When a slide of a gantry stage runs away, a steel lug on it hits a hydraulic shock absorber, and this block holds that absorber against up to 7 kN along its axis. The absorber has an M20 x 1.5 body 68 mm long, its axis 22 mm above the seat, and must be adjustable lengthwise and then locked; at full stroke the lug touches its nose, while a flange on the lug, with its underside 33 mm above the seat, reaches 25 mm back beyond the nose. The tightest seat is the floor of a groove 28 mm wide with a carriage passing 42 mm above it, the seat takes M5 threads and 6 mm dowels that stand 5 mm out of it, and six blocks per stage make 360 a year.

The flange decides the shape. A full-height block near the nose would be struck, so the front is a sole only 11 mm thick and the post stands at the rear. With the block starting 3 mm behind the nose, the post begins 37 mm back, 12 mm clear of the flange.

I mill it from 6061: 52 long, 26 wide and 40 mm high, which leaves 1 mm beside it in the groove and 2 mm under the carriage.

The absorber screws through the 18 mm thick post. An M5 set screw from above locks it.

Two 6 mm dowels take the thrust. Of the 5 mm that stand in the block, the hole's 0.5 mm lead-in and the dowel's 0.6 mm chamfer leave 3.9 mm to bear: 3.5 kN each is 150 MPa in the aluminium, which yields at about 240 MPa. Both have round holes, placed within 0.015 mm, because a slot would leave one dowel with the whole load.

The thrust also tips the block about its heel with 7 kN x 22 mm = 154 N m. The M5 screws, 45 and 25 mm from the heel, see about 2.6 and 1.5 kN.

The part in FreeCAD (millimetres):

```python
"""Stop block."""

import FreeCAD as App
import Part
from FreeCAD import Vector

UP, DOWN = Vector(0, 0, 1), Vector(0, 0, -1)
CLEARANCE = {3: 3.4, 4: 4.5, 5: 5.5, 6: 6.6, 8: 9, 10: 11}
COUNTERBORE = {3: 6.5, 4: 8, 5: 10, 6: 11, 10: 18}
DOWEL_D = 6
STOP_DOWEL_ROOM = 5.5
LEAD_IN = 0.5
STOP_L, STOP_W, STOP_H, STOP_POST, STOP_SOLE = 52, 26, 40, 18, 11
STOP_SCREWS = (7, 27)
STOP_DOWELS = (17, 38)
ABSORBER_D = 20
ABSORBER_LEVEL = 22
SET_SCREW_D = 5
SET_SCREW_L = 8


def bore(way, spot, diameter, depth):
    """A round hole: `way` points out of the face, `spot` is its mouth."""
    return Part.makeCylinder(diameter / 2, depth, spot, -way)


def cleared(way, spot, thread, depth, sink):
    return [
        bore(way, spot, CLEARANCE[thread], depth),
        bore(way, spot, COUNTERBORE[thread], sink),
    ]


def reamed(way, spot, depth):
    """Blind holes are drilled past their fit."""
    return [
        bore(way, spot, DOWEL_D, depth),
        Part.makeCone(DOWEL_D / 2 + LEAD_IN, DOWEL_D / 2, LEAD_IN, spot, -way),
        bore(way, spot, DOWEL_D - 0.2, depth + 1),
    ]


profile = Part.makePolygon([
    Vector(0, -STOP_W / 2, 0),
    Vector(STOP_L, -STOP_W / 2, 0),
    Vector(STOP_L, -STOP_W / 2, STOP_H),
    Vector(STOP_L - STOP_POST, -STOP_W / 2, STOP_H),
    Vector(STOP_L - STOP_POST, -STOP_W / 2, STOP_SOLE),
    Vector(0, -STOP_W / 2, STOP_SOLE),
    Vector(0, -STOP_W / 2, 0),
])
block = Part.Face(profile).extrude(Vector(0, STOP_W, 0))

holes = []
# screws
for x in STOP_SCREWS:
    holes += cleared(UP, Vector(x, 0, STOP_SOLE), 5, STOP_SOLE, sink=5.2)
# dowels
for x in STOP_DOWELS:
    holes += reamed(DOWN, Vector(x, 0, 0), STOP_DOWEL_ROOM)
# set screw
holes.append(bore(UP, Vector(STOP_L - STOP_POST / 2, 0, STOP_H), SET_SCREW_D, SET_SCREW_L + 1))
# absorber
holes.append(bore(Vector(1, 0, 0), Vector(STOP_L, 0, ABSORBER_LEVEL), ABSORBER_D, STOP_POST))

for hole in holes:
    block = block.cut(hole)

result = block.removeSplitter()
Part.show(result)
```
